The belt in a wafer robot's upper arm is drawn taut by a roller on its back, 200 a year. The belt is 15 mm wide, its glass cord needs at least 32 mm across on a reverse bend, and it bends by 62° here with up to 670 N in it. The roller turns on one 6901 bearing (12 × 24 × 6 mm), centred on the belt's width; from the bearing's lower face, the arm's roof lies 12.5 mm above and the head of the bearing's pin 6 mm below. An 11 mm boss, its centre 2.5 mm off the bearing's axis, comes down from the roof to the bearing's inner ring, and no dust may fall.

The bearing sees 2 × 670 × sin 31° = 690 N at worst. As the belt runs centred over it, that load doesn't tip the roller.

I make the running face 32 mm across, the least that the cord allows, to save room in the arm. It is 15.3 mm long for the 15 mm belt. A rim 1 mm thick and 35 mm across at each end keeps the belt in place, so its edges can't wander against the arm and shed dust. Together that is 17.3 mm, from 5.65 mm below the bearing's lower face to 11.65 mm above it, clear of roof and pin.

The bearing goes in from below, with 0.016 mm of press, up to a shoulder. Above the shoulder a 21.5 mm bore lets the roof's boss through to the inner ring.

Turned from 6061-T6 bar, seat and running face are round about the same axis.

CAD program (OpenSCAD, mm):

```openscad
// Upper idler roller. The bearing's lower face is at z = 0.

$fn = 96;

EDGE = 0.3;
BEARING_PRESS = 0.016;
UPPER_BELT_W = 15;
IDLER_D = 32;
IDLER_RIM_D = 35;
BEARING_6901 = [12, 24, 6];

// From a belt's lower edge to its idler's bearing.
function idler_rise(belt_w) = (belt_w - BEARING_6901[2]) / 2;

function idler_track(belt_w) = [-idler_rise(belt_w) - 0.15, belt_w - idler_rise(belt_w) + 0.15];

module roller(belt_w) {
    seat = BEARING_6901[1];
    width = BEARING_6901[2];
    track = idler_track(belt_w);
    low = track[0];
    high = track[1];
    seat_r = (seat - BEARING_PRESS) / 2;
    lip_r = (seat - 2.5) / 2;

    rotate_extrude()
        polygon([
            [seat_r, low - 1 + EDGE],
            [seat_r + EDGE, low - 1],
            [IDLER_RIM_D / 2, low - 1],
            [IDLER_RIM_D / 2, low],
            [IDLER_D / 2, low],
            [IDLER_D / 2, high],
            [IDLER_RIM_D / 2, high],
            [IDLER_RIM_D / 2, high + 1],
            [lip_r + EDGE, high + 1],
            [lip_r, high + 1 - EDGE],
            [lip_r, width],
            [seat_r, width]
        ]);
}

roller(UPPER_BELT_W);
```
